Two worm gear motors work a robot's cargo door, and one bracket design has to hold either. That makes 100 a year. Use the output shaft's axis and the gearbox's mounting face as datum.

The face has four M4 threads, at −35 and +13 along the motor and 15 mm above and below the axis. A 13 mm boss surrounds the 8 mm shaft. The gearbox reaches 20 mm below the axis and 33 mm back from the face.

The motor stands on a 1.5 mm sheet floor, 25 mm below the axis. The floor has two 4.5 mm holes, at −31 and +9 along the motor and 16.5 mm behind the face. Screws can only come from underneath, and no spanner reaches the top once the motor is in.

The stronger motor can give 3.5 N m at its shaft. It turns an 18 mm crank through a hub that slips at 2.8 N m. A slanting link ties the crank's pin to the door, 22.5 mm in front of the face. It pulls hardest if something holds the open door down as it starts to shut. The pin then stands 17.5 mm above the axis, and the link's line passes 10.2 mm from the axis, so it pulls with up to 2.8 / 0.0102 = 274 N: 184 N upward and 202 N sideways, along the motor. The place is dry and enclosed.

An angle does it: one plate on the gearbox's face, with a foot turned back under the gearbox so that it takes no extra floor. It is cut by laser from 2 mm S355MC steel, bent once and zinc-plated. At 100 a year that needs no tool.

The motor's full 3.5 N m pulls on the foot's two screws, 40 mm apart, with 3.5 / 0.04 = 88 N. That is light work for M4 screws.

The link's lift weighs more. It acts 39 mm in front of the screws, so it bends the foot with 184 × 0.039 = 7.2 N m. The foot's end, 9 mm behind the screws, is the heel, so they hold 184 × 48 / 9 = 980 N between them, which M4 still takes easily. Aluminium sheet does not: 7.2 N m makes 180 MPa in a foot 60 mm wide and 2 mm thick, and 220 MPa across the nuts' holes, while 5052-H32 is sure of only 160 MPa. The sideways pull adds to that. It acts 42.5 mm above the floor, so one screw takes up to 202 × 0.0425 / 0.04 = 215 N more than its half, and the sheet beside it bears up to 220 × 705 / 490 = 317 MPa.

So the sheet is steel. S355MC yields at 355 MPa, 12% above that, and zinc plating is enough in a dry, enclosed place. The bracket weighs 61 g, 40 g more than in aluminium.

The plate is 60 mm wide. It has a 14 mm hole that clears the boss and four 4.5 mm holes for the face screws. The foot lies on the floor 25 mm below the axis, so its top is 3 mm under the gearbox. That leaves room for self-clinching M4 nuts for steel sheet, 2 mm high, pressed into 5.4 mm holes. They hold themselves, so the screws go in from below without a spanner.

The part in build123d (millimetres):

```python
"""Worm bracket. Its origin lies on the shaft's axis, in the gearbox's mounting face: y points up, z out of the face, and the motor lies toward -x."""

from build123d import *

X, Y, Z = Vector(1, 0, 0), Vector(0, 1, 0), Vector(0, 0, 1)
CLEAR = {3: 3.4, 4: 4.5, 5: 5.5, 6: 6.6, 8: 9}  # ISO 273 clearance holes
CLINCH_HOLE = {3: 4.2, 4: 5.4, 5: 6.4}
SHEET = 2  # S355MC steel, zinc-plated: aluminium would yield under the link's lift
WORM_HOLES = [(x, y) for x in (-35, 13) for y in (-15, 15)]
CARRIER_DROP = 25
FOOT_Y = (-9, 31)
FOOT_IN = 16.5


def at(origin, z_dir=Z, x_dir=None):
    """A place whose z points along z_dir; if that is square to Z, its y points along Z."""
    return Plane(origin, x_dir or (X if abs(z_dir.Z) == 1 else Z.cross(z_dir)), z_dir).location


def slab(xs, ys, zs, mode=Mode.ADD):
    with Locations((sum(xs) / 2, sum(ys) / 2, sum(zs) / 2)):
        Box(*(abs(b - a) for a, b in (xs, ys, zs)), mode=mode)


def holes(d, way, depth, points):
    """Holes along way, reaching depth to both sides of each point."""
    with Locations(*[at(p, way) for p in points]):
        Cylinder(d / 2, 2 * depth, mode=Mode.SUBTRACT)


def fold(a, b, back, way, t, r=None):
    """A square bend of inner radius r, or else t, along the outer corner a-b, between flats that run off along back and way."""
    a, b, outer = Vector(a), Vector(b), (r or t) + t
    with BuildSketch(Plane(a + (back + way) * outer, -back, back.cross(way))) as knee:
        Circle(outer)
        Circle(outer - t, mode=Mode.SUBTRACT)
        Rectangle(outer + t, outer + t, align=Align.MIN, mode=Mode.INTERSECT)
    extrude(knee.sketch, (b - a).length, dir=(b - a).normalized())


def flange(a, b, back, way, length, t, r=None):
    """A fold with a plain leg, whose length counts from the outer corner."""
    fold(a, b, back, way, t, r)
    slab(*zip(Vector(a) + way * ((r or t) + t), Vector(b) + way * length + back * t))


def motor_angle(feet):
    """An angle on a gear motor's face, with its foot under the gearbox."""
    xs = (min(feet) - 10, max(feet) + 10)
    slab(xs, (2 * SHEET - CARRIER_DROP, 20), (0, SHEET))
    flange((xs[0], -CARRIER_DROP, SHEET), (xs[1], -CARRIER_DROP, SHEET), Y, -Z, FOOT_IN + 11, SHEET)
    holes(CLINCH_HOLE[4], Y, SHEET, [(x, -CARRIER_DROP, -FOOT_IN) for x in feet])


with BuildPart() as bracket:
    motor_angle([-y for y in FOOT_Y])
    holes(14, Z, SHEET, [(0, 0)])
    holes(CLEAR[4], Z, SHEET, WORM_HOLES)

result = bracket.part
```
